The base (50,000 a year) forms the floor and side walls of a mains supply 96 mm wide and 41 high; in mm from the latch side (x), connector end (y) and underside (z), it holds a board on seven 4.2 mm press-in standoffs at (7.5, 39), (49, 30), (48, 95), (48, 163), (7, 209), (87, 266), (46.5, 281.5), and an earth stud at (30, 277). A 0.8 mm cover closes the top and far side, with M3 screws at (6, 28), (6, 223) and, through another 0.8 mm flange, (8.5, 293.7), a side screw at y 292.5, z 28.3 into a tapped flange inside the far wall, and a vent at y 262–286, z 6–34. A 40 mm fan fills x 55–95 up to y 57, with one screw at x 59, z 5; a 14 mm latch strip lies flush in the x = 0 face beyond y 194, centred at z 20.5, riveted at y 178, z 13 and 28; and a handle, riveted at y 290.3 and 296.2, z 6.5, is pressed down with 100 N at y 338.

One folded piece of 1 mm galvanised DX51D, from a progressive die, can carry everything and earth it too. The latch-side wall is the outer face and runs the full length, with a 15 mm high window from y 190 for the strip. The far wall stands 0.8 mm in, under the cover, and starts only at y 59, because the fan takes its place before that. A window behind the vent lets air through.

Three tabs fold in from the latch-side wall under the top screws. Their drawn collars give 2.1 mm of M3 thread, which 1 mm sheet alone would not; the front tab sits 0.8 mm lower for the flange. A small ear turns up for the fan screw. Its hole lies too near the bend to punch, so it is drilled. The standoff at y 281.5 is 4.5 mm from the floor's front edge, where the handle begins, and press-in M3 standoffs usually ask for about 6 unless the edge is held. Being 1.5 mm short, the edge would bulge towards the handle, so the press tool has a shoulder that stands against it while this standoff goes in.

The handle's load is 100 N x 45 mm, taken by rivets 5.9 mm apart: up to 400 N each, or 220 MPa of bearing on the wall, which counts as 0.7 mm thick because half of the 0.6 mm countersink is taken off. DX51D has a tensile strength of at least 270 MPa, so it holds. Rivet holes are countersunk so the sides stay flush.

CAD program (CadQuery, mm):

```python
"""Base."""

import math
import cadquery as cq

W, L, H = 96, 300, 41
THIN, THICK = 0.8, 1.0  # cover, faceplate and latch; base and handle
CEILING, INSIDE, SHOULDER = H - THIN, THIN + THICK, H - 2 * THIN  # the cover's bends begin at the shoulder
FLOOR_END, WALL_END = 286, 299.1
SEAM_KEY, TAB_ROOT, TAB_W, RELIEF = (6.5, 19.5), 14, 8, 1.5  # the latch-side wall keys into a notch of the cover; its screw tabs
COVER_SCREWS, FRONT_SCREW, SIDE_SCREW = [(6, 28), (6, 223)], (8.5, 293.7), (292.5, 28.3)
HEAD, HEAD_HOLE = 5.5, 4.4  # undercut countersunk screws
RIVET, RIVET_HEAD = 2.6, 3.8  # the hole, which a rivet of 2.5 swells to fill
HANDLE_RIVETS = [(290.3, 6.5), (296.2, 6.5)]
EARTH_STUD = (30, 277)
FLOOR_NOTCHES = [17, 23.5, 35]
FAN = 40
FAN_PITCH = 32
FAN_X = 75
FAN_Z = THICK + FAN / 2
FAN_SCREWS = [(FAN_X + i * FAN_PITCH / 2, FAN_Z + k * FAN_PITCH / 2) for i, k in ((-1, -1), (-1, 1), (1, -1), (1, 1))]
NOTCH_Y = 59
FAN_EAR = 8
LATCH_Z = 20.5
LATCH_W = 14
LATCH_START = 173
FOOT_W = 25
FOOT_EDGE = 5
LATCH_RIVETS = [(LATCH_START + FOOT_EDGE, LATCH_Z + side * (FOOT_W / 2 - FOOT_EDGE)) for side in (-1, 1)]
STEP_Y = 191.5
MOUNTS = [(7.5, 39), (49, 30), (48, 95), (48, 163), (7, 209), (87, 266), (46.5, 281.5)]  # the last is pressed in with the floor's front edge held
X, Y, Z = cq.Vector(1, 0, 0), cq.Vector(0, 1, 0), cq.Vector(0, 0, 1)


def block(xs, ys, zs):
    return cq.Workplane(origin=(xs[0], ys[0], zs[0])).box(
        xs[1] - xs[0], ys[1] - ys[0], zs[1] - zs[0], centered=False
    )


def rod(start, way, d, length):
    return cq.Workplane(cq.Plane(start, normal=way)).circle(d / 2).extrude(length)


def plate(plane, offset, corners):
    """An outline, THICK along the plane's normal. A third number rounds its corner."""
    outline = cq.Sketch().polygon([c[:2] for c in corners + corners[:1]])
    for u, v, r in (c for c in corners if len(c) == 3):
        outline = outline.reset().vertices(cq.selectors.NearestToPointSelector((u, v, 0))).fillet(r)
    return cq.Workplane(plane).workplane(offset=offset).placeSketch(outline.reset()).extrude(THICK)


def bend(start, length, out, other):
    """A right-angle bend whose axis runs from start along out x other; these point from the axis to its two sheets."""
    inner, outer, c = THICK, 2 * THICK, math.sqrt(0.5)
    return (
        cq.Workplane(cq.Plane(start, out, out.cross(other)))
        .moveTo(inner, 0)
        .lineTo(outer, 0)
        .threePointArc((outer * c, outer * c), (0, outer))
        .lineTo(0, inner)
        .threePointArc((inner * c, inner * c), (inner, 0))
        .close()
        .extrude(length)
    )


def countersink(at, inward, head=HEAD, hole=HEAD_HOLE):
    cone = cq.Solid.makeCone(head / 2, hole / 2, (head - hole) / 2, cq.Vector(*at), inward)
    return rod(at, inward, hole, THICK).union(cq.Workplane(obj=cone))


left, right, rise, ear, half = 2 * THICK, W - THIN - 2 * THICK, 2 * THICK, FAN_X - FAN / 2, LATCH_W / 2

base = plate("XY", 0, [(left, 1), (ear - 1, 1), (ear - 1, 2.6), (right, 2.6, 1), (right, FLOOR_END), (left, FLOOR_END)])
for x in FLOOR_NOTCHES:
    base = base.cut(block((x - 0.8, x + 0.8), (0, 2.2), (0, THICK)))

# the cover sits on both walls
for x, axis, out, other, start, top in (
    (0, left, -Z, -X, 1, CEILING),
    (W - INSIDE, right, X, -Z, NOTCH_Y, SHOULDER),
):
    base = base.union(bend((axis, start, rise), FLOOR_END - start, out, other))
    base = base.union(
        plate("YZ", x, [(start, rise), (FLOOR_END, rise), (FLOOR_END, rise + 0.5), (WALL_END, rise + 0.5, 1), (WALL_END, top), (start, top)])
    )
base = base.union(block((0, THICK), (0, 1), (rise + 0.5, CEILING)))
base = base.union(block((0, THICK), SEAM_KEY, (CEILING, H)))

# window for the latch
z0, z1 = LATCH_Z - half - 0.5, LATCH_Z + half + 0.5
base = base.cut(plate("YZ", 0, [(STEP_Y - RELIEF, z0, 1), (L, z0), (L, z1), (STEP_Y - RELIEF, z1, 1)]))
# behind the side vent
base = base.cut(plate("YZ", W - INSIDE, [(261.5, 5.5, 1), (286.5, 5.5, 1), (286.5, 34.3, 1), (261.5, 34.3, 1)]))

# Tabs under the three top screws
for (x, y), top, wide in [*((at, CEILING, TAB_ROOT) for at in COVER_SCREWS), (FRONT_SCREW, CEILING - THIN, TAB_W)]:
    y0, y1 = y - wide / 2, y + wide / 2
    base = (
        base.cut(block((0, THICK), (y0 - RELIEF, y1 + RELIEF), (top - rise - 0.8, CEILING)))
        .union(block((0, THICK), (y0, y1), (top - rise - 0.8, top - rise)))
        .union(bend((left, y0, top - rise), wide, -X, Z))
        .union(block((left, left + 0.7), (y0, y1), (top - THICK, top)))
        .union(
            plate("XY", top - THICK, [(left, y - TAB_W / 2), (x + 4, y - TAB_W / 2, 2), (x + 4, y + TAB_W / 2, 2), (left, y + TAB_W / 2)])
        )
    )
    # A drawn collar, tapped M3
    base = base.union(rod((x, y, top), -Z, 3 + THICK, THICK + 1.1)).cut(rod((x, y, top), -Z, 3, 3 * THICK))

# Ear for the fan's lower inner corner
base = (
    base.union(block((ear + 0.4, ear + FAN_EAR), (THIN + THICK, 2.6), (0, THICK)))
    .union(bend((ear + 0.4, THIN + THICK, rise), FAN_EAR - 0.4, -Y, -Z))
    .union(
        plate("XZ", -THIN, [(ear + 0.4, rise), (ear + FAN_EAR, rise), (ear + FAN_EAR, 6.8), (ear + 5.8, 9.2), (ear + 0.4, 9.2, 1)])
    )
    .cut(countersink((FAN_SCREWS[0][0], THIN - THICK, FAN_SCREWS[0][1]), Y))
)

for y, z in HANDLE_RIVETS:
    base = base.cut(countersink((0, y, z), X, RIVET_HEAD, RIVET))
    base = base.cut(countersink((W - THIN, y, z), -X, RIVET_HEAD, RIVET))
for y, z in LATCH_RIVETS:
    base = base.cut(countersink((0, y, z), X, RIVET_HEAD, RIVET))
base = base.cut(rod((W, *SIDE_SCREW), -X, 3.4, INSIDE))
base = base.cut(cq.Workplane("XY").pushPoints(MOUNTS).circle(4.2 / 2).extrude(THICK))
base = base.cut(rod((*EARTH_STUD, 0), Z, 4, THICK))

result = base
```
